Three small photo sensors stand along the side wall of a linear axis; each needs a mount that can be set anywhere along it. x from the wall's face, y from the light beam, z from the machine bed, mm.
- Wall: a T-slot at z 27 with M3 square nuts. Below it, at z 10, an open groove holds a lead that the mount should keep in.
- Sensor: flat foot at z 5, 13.4 wide about x 11; M3 holes at x 7.5 and 14.5, y 7.5, with nuts on top.
- A steel vane passes along y at x 10.5 to 11.5, down to z 12.5; it must touch nothing.
- Room: out to x 21; above the bed.
- No load but the sensor's 2 g and its plug being pushed in.
- 3,000 a year.

An upright leg for the wall and a shelf for the sensor make an angle with one bend. I cut it by laser from 2 mm DC01 and have it zinc plated.

The leg runs down to the shelf and so covers the groove at z 10 and holds the lead in. Two M3 screws, 10 apart, keep the bracket from turning when the plug is pushed in; loosened, they let it slide along the slot. With leg and screw heads only 4.4 deep, the vane passes with about 6 to spare.

The shelf's top is at z 5 and its edge at x 19. The sensor's screws come from below, and their 2.4 mm heads still clear the bed by 0.6.

The inner sensor hole starts 1.8 mm from the bend, less than the sheet's thickness. Cut beforehand it would be pulled out of round, so both sensor holes are drilled after bending.

The model, in CadQuery:

```python
"""Sensor bracket."""

import cadquery as cq

CLEAR = {3: 3.4, 4: 4.5, 5: 5.5, 6: 6.6}
SLOT_Z = 27
SHEET_T, SHEET_R, SHEET_CORNER = 2, 2, 2
SENSOR_X = 11
SENSOR_HOLES = 7
SENSOR_HOLE_Y = 7.5
BRACKET_W, BRACKET_Y, BRACKET_TOP, BRACKET_HOLES, SHELF_Z, SHELF_X = 20, 3, 32, 10, 5, 19
SENSOR_SCREWS = [(SENSOR_X + s * SENSOR_HOLES / 2, SENSOR_HOLE_Y) for s in (-1, 1)]
BRACKET_SCREW_Y = [BRACKET_Y + s * BRACKET_HOLES / 2 for s in (-1, 1)]

under = SHELF_Z - SHEET_T
bend = SHEET_R + SHEET_T

bracket = (
    cq.Workplane("XZ", origin=(0, BRACKET_Y, 0))
    .moveTo(0, BRACKET_TOP)
    .lineTo(0, under + bend)
    .tangentArcPoint((bend, under), relative=False)
    .lineTo(SHELF_X, under)
    .lineTo(SHELF_X, SHELF_Z)
    .lineTo(bend, SHELF_Z)
    .tangentArcPoint((SHEET_T, under + bend), relative=False)
    .lineTo(SHEET_T, BRACKET_TOP)
    .close()
    .extrude(BRACKET_W / 2, both=True)
    .edges("(|X and >Z) or (|Z and >X)")
    .fillet(SHEET_CORNER)
)

bracket_holes = (
    cq.Workplane("YZ")
    .pushPoints([(y, SLOT_Z) for y in BRACKET_SCREW_Y])
    .circle(CLEAR[3] / 2)
    .extrude(SHEET_T)
)
sensor_holes = (
    cq.Workplane("XY", origin=(0, 0, under))
    .pushPoints(SENSOR_SCREWS)
    .circle(CLEAR[3] / 2)
    .extrude(SHEET_T)
)

result = bracket.cut(bracket_holes).cut(sensor_holes)
```
